A robot's carton gripper hangs from a round steel spacer. This part joins that spacer to the gripper's two cross beams. Datum: the spacer's axis, x across the beams.

- Above: the spacer's foot, 230 mm across with an 80 mm bore and eight 11 mm holes on a 208 circle, the first at 22.5°.
- Below: two slotted aluminium beams, 40 mm wide, centred at x 252 and −245, with M6 nuts in the slots at y 0, ±60 and ±120. The spacer's foot and the beams' tops are 15 mm apart.
- Eleven M10 screws on a 160 circle, every 30° with none at 0°, are put in from below through this part. Their heads are 16 mm.
- A valve block stands on top at x −168, held by two M6 screws at y ±90.
- Load: 1.8 kN of weight and a tipping moment of 1.1 kNm in fast swings.
- 400 a year.

A flat plate fills the 15 mm gap, and 6061 keeps it light at the end of a long arm. It measures 537 × 300 mm and ends flush with the beams' outer sides.

The worst load is weight plus tipping on one beam: 0.9 + 1.1 / 0.497 = 3.1 kN. A window of 82 × 200 mm beside the front beam saves 0.65 kg and leaves two strips of 50 mm. At the end of the window's corner radius the lever is 104 mm, so the stress is 3,100 × 104 / 3,750 = 86 MPa, about a third of yield.

The spacer screws into eight M10 threads in the plate, whose 15 mm give one and a half diameters of thread. Ten M6 screws go down into the beams. Eleven 18 mm holes let the upper screws and their key through. An 80 mm bore continues the spacer's. The outline is cut by laser, the screw holes are made in a jig, and the edges are broken on the mill before anodising.

CAD program (FreeCAD, mm):

```python
"""Adapter plate. z = 0 is the face where the spacer's head, its upper end, meets the robot's flange; the plate's top lies 172 below it."""

import math
import FreeCAD as App
import Part
from FreeCAD import Vector

CLEAR = {3: 3.4, 4: 4.5, 5: 5.5, 6: 6.6, 8: 9, 10: 11, 12: 13.5, 16: 17.5, 20: 22, 24: 26}


def polar(r, angle):
    return r * math.cos(math.radians(angle)), r * math.sin(math.radians(angle))


def ring(d, count, start=None):
    """Places on a circle; half a step off the axes unless a start is given."""
    return [polar(d / 2, (180 / count if start is None else start) + 360 * k / count) for k in range(count)]


def grid(us, vs):
    return [(u, v) for u in us for v in vs]


def both(size):
    return -size, size


TOOL_BOLTS = ring(160, 12, 0)[1:]
SPACER_HEIGHT = 172
SPACER_BOLTS, SPACER_BORE = ring(208, 8), 80  # a driver passes the spacer's head
DRIVER_HOLE = 18  # the flange's screws and their key come up through adapter plate and spacer foot
PLATE_T = 15
BEAM = (40, 80)
BEAMS_X = (252, -245)
BEAM_TOP = -SPACER_HEIGHT - PLATE_T
ADAPTER_WIDTH, ADAPTER_SCREWS = 300, range(-120, 121, 60)
VALVES_X = -168
VALVE_SCREWS = grid([VALVES_X], both(90))
ADAPTER_HOLES = [(CLEAR[6], grid(BEAMS_X, ADAPTER_SCREWS)), (10, SPACER_BOLTS), (6, VALVE_SCREWS)]


def sheet_between(z, us, vs, thickness, radius=3):
    box = Part.makeBox(us[1] - us[0], vs[1] - vs[0], thickness, Vector(us[0], vs[0], z))
    corners = [e for e in box.Edges if e.BoundBox.ZLength > thickness / 2]
    return box.makeFillet(radius, corners)


def drill(d, at=((0, 0),)):
    return [Part.makeCylinder(d / 2, PLATE_T, Vector(x, y, BEAM_TOP)) for x, y in at]


plate = sheet_between(BEAM_TOP, (BEAMS_X[1] - BEAM[0] / 2, BEAMS_X[0] + BEAM[0] / 2), both(ADAPTER_WIDTH / 2), PLATE_T, 10)
cutters = drill(SPACER_BORE)
cutters += drill(DRIVER_HOLE, TOOL_BOLTS)
cutters.append(sheet_between(BEAM_TOP, (128, 210), both(100), PLATE_T, 20))
for d, at in ADAPTER_HOLES:
    cutters += drill(d, at)

result = plate.cut(cutters)
Part.show(result)
```
